Please design the removable left wall of a refrigerated bath's cabinet. Service staff take it off to reach the refrigerant pipes, and may raise the bath from the bench to do so.

Take x right and y rearward from the cabinet's centre, z up from the bench. The base's underside is at z 12, with M4 threads at (-88, ±110) and 20 mm feet at (-88, ±178). The front wall ends in a flange whose outer face is at x -101.3, from y -194.4 to -180.8. The rear panel's flange has its outer face at x -101.1 and ends at y 196.8. The deck's skirt hangs outside this wall down to z 401. Its inner face is at x -102.8, and it has 4.5 mm holes at y ±121, z 409.5.

A compressor stands behind the wall at y -40 to 130, up to z 195. Allow for up to 60 m³/h of warm air leaving here. Spills run off the deck. We need 2,000 a year.

The wall has to come off, so it is a panel of its own, held by four screws that are all reached from outside. Two go through the deck's skirt into M4 clinch nuts in 5.4 mm holes. Two go up through a ledge folded under the base.

The ledge is 27 mm wide and 332 mm long, which leaves 2 mm to each foot. The top stands 16.6 mm up inside the skirt with 0.3 mm of play, so spills fall outside the cabinet. The panel must drop that far to come free. There is only 10.8 mm beneath it, which is why the bath is raised first.

It is 1.21 mm steel, turret-punched because one slot repeats 42 times, then folded and powder-coated. The slots are 63 × 4.8 mm and lie beside and just above the compressor. They open 125 cm², so 60 m³/h leaves at 0.0167 / 0.0125 = 1.3 m/s. Webs of 3 mm part them within each group of three.

CAD program (build123d, mm):

```python
"""Side panel."""

from build123d import *

T = 1.21
SKIRT_PLAY = 0.3
CLINCH = {3: (4.2, 6.3, 1.5), 4: (5.4, 7.9, 2), 6: (8.7, 11, 4)}  # self-clinching nuts: hole, body, height
FOOT_D, FOOT_H = 20, 12
DECK_W = 208
DECK_L = 400
DECK_Z = 420
CAB_X, CAB_Y, CAB_TOP = DECK_W / 2 - T - SKIRT_PLAY, DECK_L / 2 - T - 2, DECK_Z - 2 * T
WALL_Z = FOOT_H - T
LEDGE_W = 27
FEET = [(x, y) for x in (-88, 88) for y in (-178, 178)]
LEDGE_SCREWS = [(x, y) for x in (-88, 88) for y in (-110, 110)]
DECK_SCREW_Z, DECK_SCREW_YS = 409.5, (-121, 121)
SLOT_L, SLOT_W, SLOT_PITCH, SLOT_Y = 63, 4.8, 76.5, 45
SLOTS = [(s * SLOT_PITCH / 2, 230.5 - 27 * group - 7.8 * k) for s in (-1, 1) for group in range(7) for k in range(3)]
RELIEF = 1.5
UP = (Align.CENTER, Align.CENTER, Align.MIN)
CUT = Mode.SUBTRACT


def facing(x, y, z, way):
    """A place whose z points along way."""
    turn = {"+x": (0, 90, 0), "-x": (0, -90, 0), "+y": (-90, 0, 0), "-y": (90, 0, 0), "+z": (0, 0, 0), "-z": (180, 0, 0)}
    return Location((x, y, z), turn[way])


def about(centre, points):
    return [(centre[0] + x, centre[1] + y) for x, y in points]


def bent(plane, middle, t, length, radius=None):
    """Sheet t thick, bent along the line middle, and length long from the plane."""
    with BuildPart() as sheet:
        with BuildSketch(plane):
            with BuildLine():
                FilletPolyline(*middle, radius=radius or 1.5 * t)
            trace(line_width=t)
        extrude(amount=length, dir=plane.z_dir)
    return sheet.part


def holes(places, d, depth):
    with Locations(*places):
        Cylinder(d / 2, 2 * depth, mode=CUT)


s = -1

a, end = s * (CAB_X - T / 2), FEET[-1][1] - FOOT_D / 2 - 2  # the ledge passes between the feet
with BuildPart() as side:
    with Locations((a, T, WALL_Z)):
        Box(T, 2 * (CAB_Y - T), CAB_TOP - WALL_Z, align=UP)
        with Locations((0, -T)):
            Box(2 * T, 2 * (end + RELIEF), 2 * T, align=UP, mode=CUT)
    add(bent(Plane.XZ.offset(-end), [(a, WALL_Z + 5), (a, WALL_Z + T / 2), (s * (CAB_X - LEDGE_W), WALL_Z + T / 2)], T, 2 * end))
    with BuildSketch(Plane.YZ):
        with Locations(*about((SLOT_Y, 0), SLOTS)):
            SlotOverall(SLOT_L, SLOT_W)
    extrude(amount=s * DECK_W, mode=CUT)
    holes([facing(a, y, DECK_SCREW_Z, "+x") for y in DECK_SCREW_YS], CLINCH[4][0], T)
    holes([(x, y, WALL_Z) for x, y in LEDGE_SCREWS], 4.5, 2 * T)

result = side.part
```
